- Presses one read-write head toward a spinning disk with 30 mN (20 to 35 allowed), and lifts it off on a ramp.
- Datum: centre of a 2.0 mm hole in an aluminium arm, on the arm's face, 0.5 mm from the disk. The arm is 0.6 thick and ends 2.5 beyond the hole. A second suspension uses the same hole from the other face.
- Head centre: 14.0 from the hole. Head and gimbal tongue are 0.27 thick together and must pitch and roll about one point. The gimbal is welded on between 7 and 11.5.
- Ramp: 15.5 to 17.3 from the hole, rising from 0.35 to 0.6 above the disk's face.
- Height errors of 0.05 mm may change the load by 2 mN at most.
- 42,000,000 a year.

The height error asks for a soft spring, under 40 N/m, yet the beam that carries the head should be stiff. One foil of stainless 304, full-hard and 0.102 thick, does both. A window from 2.5 to 7 mm leaves two legs 0.3 wide, which bend; the tapering plate beyond hardly does. The legs give about 25 N/m, so 0.05 mm changes the load by 1.3 mN. At the arm's edge they carry 0.03 x 11.5 / (2 x 0.3 x 0.102² / 6) = 330 MPa, far below the yield of hard strip.

The program draws the foil free, since a part made to its loaded shape would press with almost nothing. For 30 mN the free head stands 30 / 25 = 1.2 mm further toward the disk. The bend at 4.75, in the middle of the legs, is therefore 7.8° and not the 0.43° that is left under load, since (1.2 + 0.07) / 9.25 = tan 7.8°. Free heads of neighbouring arms would meet, so a tool holds them apart until they stand on the ramp.

A dimple 0.05 high at 14.0 is the point on which the head tilts. A tab, 0.6 wide and jogged up 0.14, lies level under load, clears the ramp's nose by 0.1 and then rides up.

A drawn collar holds the foil in the arm. It stands 0.2 high, so two fit in the 0.6 arm. The foil itself cannot give it: that would need a 1.71 hole stretched to 1.93, by 13%, while full-hard 304 stretches only some 5% before it tears, and so hard a collar would spring back from the aluminium after swaging. The collar therefore belongs to a mount plate of annealed 304, 0.15 thick and 4.4 square, laser-welded to the foil's disk side. There a 1.47 hole is stretched to 1.82, by 24%, and annealed 304 bears 40%. Drawing hardens the collar, so the plate is annealed again before it is welded. The collar is 1.97 across, since 2.03 would not enter the 2.0 hole. It passes through a 2.1 hole in the foil and stands 0.2 beyond it, and a ball driven through it swages it into the arm. Plate and collar add 0.02 g, 37 mm from the actuator's pivot. The designer of the coil's bobbin, which balances the arms, is asked to make it 0.5 thicker, for 14 x 0.02 x 37 = 10 g mm. The plate stays 0.5 - 0.102 - 0.15 = 0.25 from the disk. One progressive die makes the foil's features, another the plate.

CAD program (FreeCAD, mm):

```python
"""Suspension. A spring of 25 N/m, whose dimple loads the head with 30 mN, and a tab that rides up the ramp.

Drawn as made: free, with its mount plate welded on and the collar not yet swaged.
The origin is the centre of the arm's hole, on the foil's disk side,
0.102 from the arm's face; +y points to the head and +z away from the disk.
"""

import FreeCAD as App
import Part
from FreeCAD import Vector
from math import radians, sin, tan


def mirrored(right):
    return right + [(-x, y) for x, y in right[::-1]]


PLAY = 0.03  # of the collar in the arm's hole, before swaging
HEAD_R = 51
SWAGE_R = 37
SWAGE_D = 2
ARM_TIP_R = 2.5
BEAM_T, BEAM_W, BEAM_R, BEAM_SLOPE, SWAGE_H = 0.102, 4.4, 1, 0.43, 0.2  # foil of 0.004 inch; BEAM_SLOPE and BEAM_PATH are those under load
FREE_SLOPE, PLATE_T, FOIL_HOLE_D = 7.8, 0.15, 2.1  # the plate is of 304, annealed after its collar is drawn
HINGE_Y, HINGE_W, HEAD_Y, TAB_Y, TAB_L, TAB_JOG = (ARM_TIP_R, 7), 0.3, HEAD_R - SWAGE_R, 14.7, 1.8, (0.6, 0.14)
SPRING_Y, BEAM_NOSE, LOAD_DIMPLE_R, LOAD_DIMPLE_H = sum(HINGE_Y) / 2, (0.7, HEAD_Y + 0.4), 0.25, 0.05
BEAM_END_Z = BEAM_T / 2 - (TAB_Y - SPRING_Y) * tan(radians(BEAM_SLOPE))
BEAM_PATH = [(-BEAM_W / 2, BEAM_T / 2), (SPRING_Y, BEAM_T / 2), (TAB_Y, BEAM_END_Z), *[(TAB_Y + y, BEAM_END_Z + TAB_JOG[1]) for y in (TAB_JOG[0], TAB_L)]]


def rounded(points, radius, closed=True):
    """A wire through the points, with an arc at each corner."""
    corners = [Vector(*point) for point in points]
    bends = []
    for before, corner, after in zip(corners[-1:] + corners[:-1], corners, corners[1:] + corners[:1]):
        back, ahead = (before - corner).normalize(), (after - corner).normalize()
        half = back.getAngle(ahead) / 2
        middle = corner + (back + ahead).normalize() * (radius / sin(half) - radius)
        bends.append([corner + back * (radius / tan(half)), middle, corner + ahead * (radius / tan(half))])
    if closed:
        following = bends[1:] + bends[:1]
    else:
        bends = [corners[:1]] + bends[1:-1] + [corners[-1:]]
        following = bends[1:]
    edges = []
    for bend, next_bend in zip(bends, following):
        if len(bend) == 3:
            edges.append(Part.Arc(*bend).toShape())
        edges.append(Part.makeLine(bend[-1], next_bend[0]))
    return Part.Wire(edges)


def pad(outline, root, tip):
    """An outline drawn from the level of its root to that of its tip."""
    return Part.Face(outline).translated(Vector(0, 0, root)).extrude(Vector(0, 0, tip - root))


def strip(path, width, thickness, radius):
    """A strip that is bent along a middle line of (y, z) points."""
    line = rounded([(0, y, z) for y, z in path], radius + thickness / 2, closed=False)
    y, z = path[0]
    corners = [(-1, -1), (1, -1), (1, 1), (-1, 1), (-1, -1)]
    section = Part.makePolygon([Vector(i * width / 2, y, z + j * thickness / 2) for i, j in corners])
    return line.makePipeShell([section], True, False)


def free(y, z=BEAM_T / 2):
    """The free place of a point (y, z) of the loaded beam. Beyond the bend it is turned toward the disk."""
    if y <= SPRING_Y:
        return y, z
    slope = tan(radians(FREE_SLOPE - BEAM_SLOPE))
    run, rise, cosine = y - SPRING_Y, z - BEAM_T / 2, (1 + slope**2) ** -0.5
    return SPRING_Y + (run + rise * slope) * cosine, BEAM_T / 2 + (rise - run * slope) * cosine


def beam_outline():
    right = [(BEAM_W / 2, -BEAM_W / 2), (BEAM_W / 2, HINGE_Y[0]), BEAM_NOSE, (0.3, TAB_Y - 0.25), (0.3, TAB_Y + TAB_L)]
    return mirrored([(x, free(y)[0]) for x, y in right])


def hinge_window():
    """It leaves two slender legs, which are the spring."""
    taper = (BEAM_W / 2 - BEAM_NOSE[0]) / (BEAM_NOSE[1] - HINGE_Y[0])
    return rounded(mirrored([(BEAM_W / 2 - HINGE_W - taper * (y - HINGE_Y[0]), y) for y in HINGE_Y]), 0.3)


def under_beam(y):
    return (SPRING_Y - y) * tan(radians(BEAM_SLOPE))


beam = (
    strip([free(y, z) for y, z in BEAM_PATH], BEAM_W + 1, BEAM_T, BEAM_R)
    .common(pad(rounded(beam_outline(), 0.2), -2, 1))
    .cut(pad(hinge_window(), -1, 1))
    .cut(Part.makeCylinder(FOIL_HOLE_D / 2, 2, Vector(0, 0, -1)))
)

# mount plate, whose collar passes through the foil into the arm
plate = pad(rounded(mirrored([(BEAM_W / 2, -BEAM_W / 2), (BEAM_W / 2, BEAM_W / 2)]), 0.2), -PLATE_T, 0)
collar = Part.makeCylinder((SWAGE_D - PLAY) / 2, PLATE_T + BEAM_T + SWAGE_H, Vector(0, 0, -PLATE_T))
bore = Part.makeCylinder((SWAGE_D - PLAY - PLATE_T) / 2, 2, Vector(0, 0, -1))

# placed as under load, then turned with the beam
dimple = Part.makeSphere(
    LOAD_DIMPLE_R,
    Vector(0, HEAD_Y, under_beam(HEAD_Y) - LOAD_DIMPLE_H + LOAD_DIMPLE_R),
    Vector(0, 0, 1),
    -90,
    -25,
    360,
).rotated(Vector(0, SPRING_Y, BEAM_T / 2), Vector(1, 0, 0), BEAM_SLOPE - FREE_SLOPE)

result = (
    beam.fuse(plate)
    .fuse(collar)
    .cut(bore)
    .fuse(dimple)
    .cut(dimple.translated(Vector(0, 0, BEAM_T)))
    .removeSplitter()
)
Part.show(result)
```
